This part links the brake of a window regulator to its toothed sector. Datum: its own axis and its upper end; depths run downwards.

It turns on a fixed 5.9 mm pin. The sector is 3 mm sheet at depths 0.5 to 3.5, cut from a 111-tooth wheel: module 1.75, 25°, shift +0.5, tip radius 100, centres 105 mm. Ratio 111:7.

Below is a brake coil, 23 mm inside, starting at depth 9.9. It has two inward tangs of wire 2 mm high and 2.5 mm thick, centred at depths 10.9 and 20.5. Each tang's inner flank is parallel to a radius 75° from a common centreline, 5 mm from it towards that centreline, and ends 7 mm from the axis, measured along that radius. Your part must push either tang from between them, with 5° of play each side. The upper tang carries the glass.

The crank's spindle fills the far side beyond 7.7 mm radius, has an 11 mm hub from depth 16.1, and a floor at 22.3.

Torque: 3.8 Nm holding, 7.5 Nm cranked into a stop. Greased. 20,000 a year.

Teeth, a disc and a dog between the tangs make one piece. Its outline changes only in steps along the axis, so it can be pressed from powder. It is sintered, hardened to 52 HRC, and its 6 mm bore is honed.

Seven teeth, 4.5 mm long, cover the sector's edge. The root radius of 4.7 leaves 1.7 mm of wall over the bore. The disc below is 22.2 mm across and clears the coil's top by 0.9 mm.

The dog must reach the lower tang, so it stands 13 mm below the disc and ends 0.3 mm above the spindle's floor. Free over that whole length, it would be loaded at its far end by the lower tang. A 13 mm hub therefore backs its first 6.5 mm and stops 0.6 mm short of the spindle's hub. On the flank that the lower tang pushes, the hub runs out as a buttress 1.8 mm thick, because that tang passes only below it. The dog's root has a 1.2 mm radius.

The model, in CadQuery:

```python
"""Pinion. Teeth, disc, hub, and the dog that stands between the brake spring's tangs.

z runs upwards from the disc's upper face, so the part's upper end is at z = 4.5, and a depth is 4.5 - z.
The tangs' common centreline is +x, with the upper tang on +y.
"""

from math import acos, cos, degrees, hypot, pi, radians, sin, tan
import cadquery as cq

MODULE, PRESSURE_ANGLE, BACKLASH = 1.75, 25, 0.1
PINION_TEETH, PINION_SHIFT, PINION_ROOT_R, PINION_TIP_R = 7, 0.5, 4.7, 8.4
PLATE_T = 1.5
HOOD_H = 6.8
DIMPLE_H = 0.8
CUP_BORE = 28
PIN_BORE = 6
PINION_FACE = 4.5
DISC_T = 4.5
ROTOR_R = 11.1
DOG_L = 13
DOG_INNER_R = 6.1
PINION_HUB_D = 13
PINION_HUB_L = 6.5
BUTTRESS_T, DOG_ROOT_R = 1.8, 1.2  # the pinion's hub runs out along the flank that the far tang pushes
WIRE_T = 2.5
COIL_START = 75
TANG_BEND_R = 3.75
DOG_PLAY = 5
PINION_TOP = HOOD_H - PLATE_T - DIMPLE_H
DISC_Z = PINION_TOP - PINION_FACE - DISC_T
PINION_HUB_END = DISC_Z - PINION_HUB_L


def polar(radius, angle):
    return radius * cos(radians(angle)), radius * sin(radians(angle))


def half_tooth(radius, teeth, shift=0):
    """Half the angle that an involute tooth takes up at a radius."""
    alpha = radians(PRESSURE_ANGLE)
    here = acos(min(1, MODULE * teeth / 2 * cos(alpha) / radius))
    thick = MODULE * (pi / 2 + 2 * shift * tan(alpha)) - BACKLASH / 2
    return degrees(thick / (MODULE * teeth) + tan(alpha) - alpha - tan(here) + here)


def pinion_gear():
    base_r = MODULE * PINION_TEETH / 2 * cos(radians(PRESSURE_ANGLE))
    radii = [base_r + (PINION_TIP_R - base_r) * share for share in (0, 0.1, 0.3, 0.6, 1)]
    a, b = ([polar(r, side * half_tooth(r, PINION_TEETH, PINION_SHIFT)) for r in radii] for side in (-1, 1))
    top = cq.Workplane("XY", origin=(0, 0, PINION_TOP))
    tooth = (
        top.moveTo(0, 0)
        .lineTo(*a[0])
        .spline(a[1:], includeCurrent=True)
        .threePointArc((PINION_TIP_R, 0), b[-1])
        .spline(b[-2::-1], includeCurrent=True)
        .close()
        .extrude(-PINION_FACE)
    )
    gear = top.circle(PINION_ROOT_R).extrude(-PINION_FACE)
    for i in range(PINION_TEETH):
        gear = gear.union(tooth.rotate((0, 0, 0), (0, 0, 1), 180 + i * 360 / PINION_TEETH))
    return (
        gear.edges("|Z")
        .filter(lambda e: hypot(e.Center().x, e.Center().y) < PINION_ROOT_R + 0.01 and abs(e.Center().y) > 0.01)
        .fillet(0.5)
    )


def between_tangs(play, upper, lower):
    """The slice between two flanks along the tangs, so far inside the middle line of each, and then `play` degrees further out."""
    angle = COIL_START + play
    x = (TANG_BEND_R + (upper + lower) / 2) / sin(radians(angle))
    y = (lower - upper) / 2 / cos(radians(angle))
    dx, dy = polar(4 * CUP_BORE, angle)
    return [(x, y), (x + dx, y - dy), (x + dx, y + dy), (x, y)]


dog_sketch = (
    cq.Sketch()
    .circle(ROTOR_R)
    .circle(DOG_INNER_R, mode="s")
    .polygon(between_tangs(-DOG_PLAY, WIRE_T / 2, WIRE_T / 2), mode="i")
    .clean()
    .vertices("<X")
    .fillet(0.5)
)

hub_sketch = (
    cq.Sketch()
    .circle(ROTOR_R)
    .polygon(between_tangs(-DOG_PLAY, WIRE_T / 2, WIRE_T / 2 - BUTTRESS_T), mode="i")
    .circle(PINION_HUB_D / 2)
    .clean()
    .vertices(cq.selectors.BoxSelector((0, -PINION_HUB_D / 2, -1), (PINION_HUB_D / 2, PINION_HUB_D / 2, 1)))
    .fillet(DOG_ROOT_R)
)

disc = cq.Workplane("XY", origin=(0, 0, DISC_Z)).circle(ROTOR_R + 1).extrude(DISC_T)
hub = cq.Workplane("XY", origin=(0, 0, DISC_Z)).placeSketch(hub_sketch).extrude(-PINION_HUB_L)
dog = cq.Workplane("XY", origin=(0, 0, PINION_HUB_END)).placeSketch(dog_sketch).extrude(PINION_HUB_L - DOG_L)

# the hub's outline on the disc
hub_root = cq.selectors.BoxSelector(
    (-ROTOR_R - 0.5, -ROTOR_R - 0.5, DISC_Z - 0.1),
    (ROTOR_R + 0.5, ROTOR_R + 0.5, DISC_Z + 0.1),
    boundingbox=True,
)
# the dog's inner side and flanks on the hub's end
dog_root = cq.selectors.BoxSelector(
    (DOG_INNER_R - 0.5, -DOG_INNER_R, PINION_HUB_END - 0.1),
    (ROTOR_R, 3.5, PINION_HUB_END + 0.1),
)

pinion = pinion_gear().union(disc).union(hub).edges(hub_root).fillet(0.5)
pinion = pinion.union(dog).edges(dog_root).fillet(DOG_ROOT_R)
pinion = pinion.intersect(cq.Workplane("XY").cylinder(3 * DOG_L, ROTOR_R).rotate((0, 0, 0), (0, 0, 1), 90))
pinion = pinion.cut(cq.Workplane("XY").cylinder(3 * DOG_L, PIN_BORE / 2))

result = pinion
```
